A lifter's head tilts 90 degrees on two hinges, and each turns on one of these pins.
- Two fixed ears, each 9.53 mm thick and 12.3 mm apart, have 20 mm bores.
- Between them a mast leg turns on a PTFE-lined bush of 20 mm bore.
- The pin must stay still in the ears, and the ears must not be squeezed onto the leg.
- On the outer face of the first ear a block 6.35 mm high stands with its side 14.5 mm from the bore's axis. The pin may use it.
- Beyond the second ear, a wall leaves 44 mm free.
- Worst load: 10.7 kN across the pin, from the leg.
- The pin must come out toward the first ear for service.
- 120 a year, used indoors.

The leg turns on the pin, so the journal has to stay smooth. I turn it from quenched and tempered 42CrMo4 hexagon bar. Strength is no issue: 10,700 / (2 x 311) = 17 MPa in shear.

The journal is 19.9 mm, an easy fit in the 20 mm bores. Its shoulder lies 31.9 mm from the head, 0.5 mm more than ears and gap together. A washer and lock nut on the M16 end therefore tighten against the shoulder, and the ears stay free.

The head keeps the bar's 28.6 mm hexagon. One flat lies 0.2 mm from the block, which stops the pin turning without any extra part. The threaded end is 25 mm long and leaves room before the wall. With the nut off, the pin draws out by its head.

The model, in CadQuery:

```python
"""Hinge pin."""

import math

import cadquery as cq

T10 = 9.53
PIN_D = 19.9
PIN_PLAY = 0.5
PIN_HEAD_AF, PIN_HEAD_H, PIN_THREAD, PIN_TAIL = 28.575, 10, 16, 25
HINGE_BUSH_L = 10
HINGE_FLANGE = 1.5
EAR_PLAY = 0.4
EAR_GAP = HINGE_BUSH_L + HINGE_FLANGE + 2 * EAR_PLAY


def hexagon(af, z0, z1):
    return cq.Workplane("XY", origin=(0, 0, z0)).polygon(6, af / math.cos(math.pi / 6)).extrude(z1 - z0)


def turning(*corners):
    """Revolves a half section of (diameter, z) corners about z."""
    half = cq.Workplane("XZ").polyline([(d / 2, z) for d, z in corners]).close()
    return half.revolve(360, (0, 0, 0), (0, 1, 0))


def pin_end(shoulder, tail):
    """The corners of a journal's end: shoulder and M16 thread, whose run-out centres the washer."""
    end = shoulder + tail
    return [(PIN_D, shoulder - 0.3), (PIN_D - 0.6, shoulder), (PIN_THREAD, shoulder), (PIN_THREAD, end - 1.5), (PIN_THREAD - 3, end), (0, end)]


HINGE_GRIP = EAR_GAP + 2 * T10 + PIN_PLAY
grip = HINGE_GRIP
tail = PIN_TAIL

pin = hexagon(PIN_HEAD_AF, -PIN_HEAD_H, 0).union(turning((0, 0), (PIN_D, 0), *pin_end(grip, tail)))

result = pin
```
